Two gears in a compact drive lie too far apart to mesh, and this one links them. Measure x from the outer face of the first bearing.

- Bearings 5 × 13 × 4 at x=0–4 and x=19.3–23.3; inner rings 7.6 mm across at the shoulder.
- Driving gear: 28 teeth, centres 16 mm apart, x=5.1–10.7.
- Driven gear: 84 teeth, centres 27.2 mm apart, x=5.4–10.4, 130 degrees round from the first.
- Both module 0.4, 20 degree pressure angle.
- Tooth force 179 N at each mesh, both directions.
- Lightly greased in dusty air; needed 200 times a year.

Both centre distances give the same answer: 52 teeth at module 0.4, 21.6 mm across the tips. The teeth are 5 mm wide and match the driven gear.

The gear is cut in one with its shaft. That removes a key and a fit, and lets the journals be ground between centres. The centre holes have 60 degree mouths, 2.2 mm across, to fit the usual 60 degree centres. In 90 degree mouths these would bear only on the inner edge. The material is stainless 420, turned, hobbed and hardened.

The two meshes together load the shaft with up to about 380 N. The gear sits near the first bearing, which takes 380 × 13.4/19.3 = 264 N. The far bearing takes the other 116 N. The shaft's most stressed section is the 5 mm journal at the near bearing's edge: 264 × 2 = 528 N mm, or 43 MPa.

The teeth are stressed harder. By Lewis's formula, with a form factor of 0.41, their roots see 179 / (5 × 0.4 × 0.41) = 218 MPa, and each tooth is bent both ways in every turn. At 50 HRC, 420 has a tensile strength of some 1600 MPa. A third of that, 530 MPa, is a cautious limit for bending both ways, and leaves a factor of 2.4.

The necks are 7 mm so that they bear on the inner rings, 7.6 mm across, and stay off the shields. Their inside corners at the gear have a 0.5 mm radius, since sharp ones could crack in hardening. The corners between journals and necks run the same risk. Their radius is only 0.15 mm, so that it clears the 0.2 mm corner of the inner ring.

The model, in CadQuery:

```python
"""Idler gear, drawn along Z from the outer face of the first bearing.

The X_ values count from a face of the frame, 24 mm before that one.
"""

import math
import cadquery as cq


def polar(radius, angle):
    return radius * math.cos(math.radians(angle)), radius * math.sin(math.radians(angle))


FINE_M = 0.4
IDLER_TEETH = 52
THINNING = 0.035  # off each tooth, for backlash; hobbed, not ground
EDGE = 0.3
ROOT_R = 0.5
SEAT_ROOT_R = 0.15  # at the foot of a journal, clear of the inner ring's 0.2 mm corner
RING_PRESS = 0.003  # a ball bearing's journal is ground to the middle of k5
SMALL_BORE = 5
SMALL_W = 4
SMALL_NECK = 7
LIP = 0.5
BODY_L = 23.5
CENTRE_HOLE, CENTRE_DEPTH, CENTRE_ANGLE = 1.6, 2, 60
X_PLATE_BEARING = BODY_L + LIP
X_FINE = 29.4
FINE_W = 5
FINE_L = 8
PINION_W, SMALL_NECK_L = 5.6, 0.3
X_PINION = X_FINE + FINE_L
X_SMALL_FAR = X_PINION + PINION_W + SMALL_NECK_L
IDLER_STEPS = [(SMALL_BORE + RING_PRESS, SMALL_W), (SMALL_NECK, X_FINE - X_PLATE_BEARING - SMALL_W), (FINE_M * (IDLER_TEETH + 2), FINE_W),
               (SMALL_NECK, X_SMALL_FAR - X_FINE - FINE_W), (SMALL_BORE + RING_PRESS, SMALL_W)]
IDLER_NECKS = (1, 3)


def rounded(*corners):
    """A polygon through corners (x, y), or (x, y, radius) where it is rounded."""
    points = [corner[:2] for corner in corners]
    face = cq.Sketch().polygon(points + points[:1])
    for x, y, radius in (corner for corner in corners if len(corner) == 3):
        face = face.reset().vertices(cq.selectors.NearestToPointSelector((x, y, 0))).fillet(radius)
    return face.reset()


def stepped(steps, edge=EDGE, blended=()):
    """The outline (radius, z) of a row of steps (diameter, length): outer corners chamfered, the inner ones rounded, those of the blended steps more."""
    points, z = [], 0
    radii = [0, *(d / 2 for d, _ in steps), 0]
    for n, (before, (d, length), after) in enumerate(zip(radii, steps, radii[2:])):
        r, root = d / 2, ROOT_R if n in blended else SEAT_ROOT_R
        first, last = (min(edge, length / 3, (r - other) * 0.6) for other in (before, after))
        points += [(r - first, z), (r, z + first)] if first > 0.05 else [(r, z, root)]
        z += length
        points += [(r, z - last), (r - last, z)] if last > 0.05 else [(r, z, root)]
    return points


def tip_d(module, teeth):
    return module * (teeth + 2)


def gear_outline(plane, module, teeth, thinning):
    """An involute spur gear with one tooth on +X, drawn on a workplane."""
    pitch = module * teeth / 2
    base, root, tip = pitch * math.cos(math.radians(20)), pitch - 1.25 * module, pitch + module

    def half_tooth(r):
        roll = math.acos(min(base / r, 1))
        involute = math.tan(math.radians(20)) - math.radians(20) - math.tan(roll) + roll
        return math.degrees((math.pi * module / 2 - thinning) / (2 * pitch) + involute)

    flank = [root, (root + pitch) / 2, pitch, (pitch + tip) / 2, tip]
    for n in range(teeth):
        middle = 360 * n / teeth
        rising = [polar(r, middle - half_tooth(r)) for r in flank]
        falling = [polar(r, middle + half_tooth(r)) for r in reversed(flank)]
        plane = plane.lineTo(*rising[0]) if n else plane.moveTo(*rising[0])
        plane = (
            plane.spline(rising[1:], includeCurrent=True)
            .lineTo(*falling[0])
            .spline(falling[1:], includeCurrent=True)
        )
    return plane.close()


def drill_point(d):
    return d / 2 / math.tan(math.radians(59))


def centre_hole():
    """The outline (radius, depth) of the hole in each end of a shaft, for grinding."""
    r = CENTRE_HOLE / 2
    lead_in = EDGE / math.tan(math.radians(CENTRE_ANGLE / 2))
    return [(r + EDGE, 0), (r, lead_in), (r, CENTRE_DEPTH), (0, CENTRE_DEPTH + drill_point(CENTRE_HOLE))]


length = sum(step for _, step in IDLER_STEPS)
inside = [(r, length - depth) for r, depth in centre_hole()] + centre_hole()[::-1]
idler = (
    cq.Workplane("XZ")
    .placeSketch(rounded(*stepped(IDLER_STEPS, blended=IDLER_NECKS), *inside))
    .revolve(360, (0, 0, 0), (0, 1, 0))
)

# everything around the teeth
around = cq.Workplane("XY", origin=(0, 0, X_FINE - X_PLATE_BEARING)).circle(tip_d(FINE_M, IDLER_TEETH))
tooth_gaps = gear_outline(around, FINE_M, IDLER_TEETH, THINNING).extrude(FINE_W)

result = idler.cut(tooth_gaps)
```
